- Covers the live boards of a servo drive in a cabinet, keeps fingers out and lets warm air escape.
- Datum: the drive's front lower left corner; x to the right, y to the back, z up.
- Front panel: 57 x 185 mm, meeting this part at y = 3. Its snap hooks, 6 mm wide, catch at y = 18, at x = 31 and 42, top and bottom. Its lips enter along both side walls to y = 12. At the top its display bay, from x = 1.9 to 50.8 and as high as the roof, reaches back to y = 6.5.
- Cast chassis: front wall at y = 81 to 85 from x = 21 to the right side; left face at x = 21 back to y = 154.5. From there to y = 158 a back plate reaches left to x = 2 and fills this part's rear mouth. Fins behind that wall need open air above, below and to the right.
- Chassis catches, 5 mm wide, at z = 35 and 150: on the right at y = 81.8, on the left at y = 154.6. They stand out 1 mm: the right ones from seats in the front wall's end, 12.6 mm high and 2.7 mm deep, the left ones from the back plate's edge.
- Boards and parts fill x = 2.8 to 49 and z = 3 to 182.
- Goes on from the front, without tools. Flame-retardant. 10,000 a year.

Snaps, vents and a flame rating in one light cover point to injection-moulded PC-ABS V0.

It is a sleeve 155 mm deep. The left wall runs the full depth, but the right wall ends at y = 80.8, and the roof and floor are cut back to the chassis's left face from there on. The fins therefore stay open on three sides.

Core and cavity meet inside at that same depth. The walls are 2.5 mm thick there and thin to about 1.75 mm at both mouths, which gives 0.55° of draft inside. Outside they are flat, so four slides form them, and the same slides make the vents and snap openings.

There are 54 vents in the right wall and 21 each in roof and floor. Each is 10 mm long but only 2.6 mm wide, too narrow for a finger. Two tongues on the right wall, freed by slits, reach over the chassis wall and snap on its catches; two openings in the left wall take the rear ones.

The model, in build123d:

```python
"""Case."""

import math
from build123d import *

DRIVE_W, DRIVE_D, DRIVE_H = 57, 158, 185
CASE_CORNER, SEAM_Y, SIDE_END = 2, 3, 80.8
CASE_WALL, MOULD_DRAFT, CASE_PLAY = 2.5, 0.55, 0.2  # the wall where it is thickest
VENT_W, VENT_L = 2.6, 10
VENT_Y, VENT_PITCH_Y, VENT_COLUMNS = 21, 7.5, 6
VENT_Z, VENT_PITCH_Z, VENT_ROWS = 157, 16, 9
ROOF_VENTS_X, ROOF_VENT_Y, ROOF_VENT_COLUMNS = (14, 33, 46), 28.5, 7
LATCH_Z = (35, 150)
LATCH_W, LATCH_END, LATCH_SLIT, LATCH_SLIT_L = 12, 86.5, 1.6, 4
CATCH_W = 5
CATCH_L = 2.2
CATCH_Y = 81.8
REAR_CATCH_Y = 154.6
HOOKS_X = (31, 42)
HOOK_W = 6
HOOK_Y = 18
HOOK_L = 3
PANEL_T = 2
BAY_W = 47.5
BAY_STEP = 1.2
BAY_DEPTH = 4.5
BAY_BACK = BAY_DEPTH + PANEL_T
HINGE_END = BAY_W + BAY_STEP
BASE_X = 21


def level(z):
    return Plane.XY.offset(z)


def lean(height, angle):
    return height * math.tan(math.radians(angle))


def span(a0, a1, b0, b1, radius=0.0):
    with BuildSketch() as area:
        with Locations(((a0 + a1) / 2, (b0 + b1) / 2)):
            RectangleRounded(a1 - a0, b1 - b0, radius) if radius else Rectangle(a1 - a0, b1 - b0)
    return area.sketch


def side(x):
    """A plane of (y, z) that looks to the right."""
    return Plane.YZ.offset(x)


def face(y):
    """A plane of (x, z) that looks to the front."""
    return Plane.XZ.offset(-y)


def block(x0, x1, y0, y1, z0, z1):
    return Solid.make_box(x1 - x0, y1 - y0, z1 - z0, Plane((x0, y0, z0)))


def drafted(plane, a0, a1, b0, b1, height, draft, radius=0.0):
    """A wall or pocket on a plane, a0..a1 by b0..b1 at its tip, that widens to its root."""
    grow = lean(abs(height), draft)
    with BuildPart() as wall:
        loft([plane * span(a0 - grow, a1 + grow, b0 - grow, b1 + grow, radius and radius + grow), plane.offset(height) * span(a0, a1, b0, b1, radius)], ruled=True)
    return wall.part


def case_room():
    """The inside of the case, which widens from the end of its right wall to both mouths."""
    inside = (CASE_WALL, DRIVE_W - CASE_WALL, CASE_WALL, DRIVE_H - CASE_WALL)
    return [drafted(face(SEAM_Y), *inside, SEAM_Y - SIDE_END, MOULD_DRAFT, 0.5), drafted(face(DRIVE_D), *inside, DRIVE_D - SIDE_END, MOULD_DRAFT, 0.5)]


FRONT_INSET = CASE_WALL - lean(SIDE_END - SEAM_Y, MOULD_DRAFT) + CASE_PLAY  # what enters the case's mouth

with BuildPart() as case:
    extrude(face(SEAM_Y) * span(0, DRIVE_W, 0, DRIVE_H, CASE_CORNER), SEAM_Y - DRIVE_D)
    # open round the heat sink, but for two latches
    edge = BASE_X - CASE_PLAY
    with BuildSketch(level(-1)):
        Polygon((edge, SIDE_END), (DRIVE_W + 1, SIDE_END), (DRIVE_W + 1, DRIVE_D), (edge - lean(DRIVE_D - SIDE_END, MOULD_DRAFT), DRIVE_D), align=None)
    extrude(amount=DRIVE_H + 2, mode=Mode.SUBTRACT)
    add([block(DRIVE_W - CASE_WALL - 1, DRIVE_W, SIDE_END, LATCH_END, z - LATCH_W / 2, z + LATCH_W / 2) for z in LATCH_Z])
    add(case_room(), mode=Mode.SUBTRACT)
    # right wall: vents, the latches' eyes and their slits
    with BuildSketch(side(DRIVE_W)):
        with Locations(*[(VENT_Y + a * VENT_PITCH_Y, VENT_Z - b * VENT_PITCH_Z) for a in range(VENT_COLUMNS) for b in range(VENT_ROWS)]):
            SlotOverall(VENT_L, VENT_W, rotation=90)
        with Locations(*[(CATCH_Y + CATCH_L / 2 - 0.1, z) for z in LATCH_Z]):
            Rectangle(CATCH_L + 0.4, CATCH_W + 1.5)
        with Locations(*[(SIDE_END, z + way * (LATCH_W + LATCH_SLIT) / 2) for z in LATCH_Z for way in (-1, 1)]):
            SlotOverall(2 * LATCH_SLIT_L, LATCH_SLIT)
    extrude(amount=-CASE_WALL - 1, mode=Mode.SUBTRACT)
    with BuildSketch(side(0)):  # eyes for the rear catches
        with Locations(*[(REAR_CATCH_Y + CATCH_L / 2 - 0.1, z) for z in LATCH_Z]):
            Rectangle(CATCH_L + 0.4, CATCH_W + 1.5)
    extrude(amount=CASE_WALL + 1, mode=Mode.SUBTRACT)
    # roof and floor: vents and eyes for the front's hooks
    with BuildSketch(level(0), level(DRIVE_H - CASE_WALL - 1)):
        with Locations(*[(x, ROOF_VENT_Y + k * VENT_PITCH_Y) for x in ROOF_VENTS_X for k in range(ROOF_VENT_COLUMNS)]):
            SlotOverall(VENT_L, VENT_W)
        with Locations(*[(x, HOOK_Y + HOOK_L / 2 + 0.1) for x in HOOKS_X]):
            Rectangle(HOOK_W + 0.6, HOOK_L + 0.4)
    extrude(amount=CASE_WALL + 1, mode=Mode.SUBTRACT)
    add(block(FRONT_INSET - CASE_PLAY, HINGE_END + PANEL_T + 2 * CASE_PLAY, 0, BAY_BACK + CASE_PLAY, DRIVE_H - CASE_WALL - 1, DRIVE_H), mode=Mode.SUBTRACT)

result = case.part
```
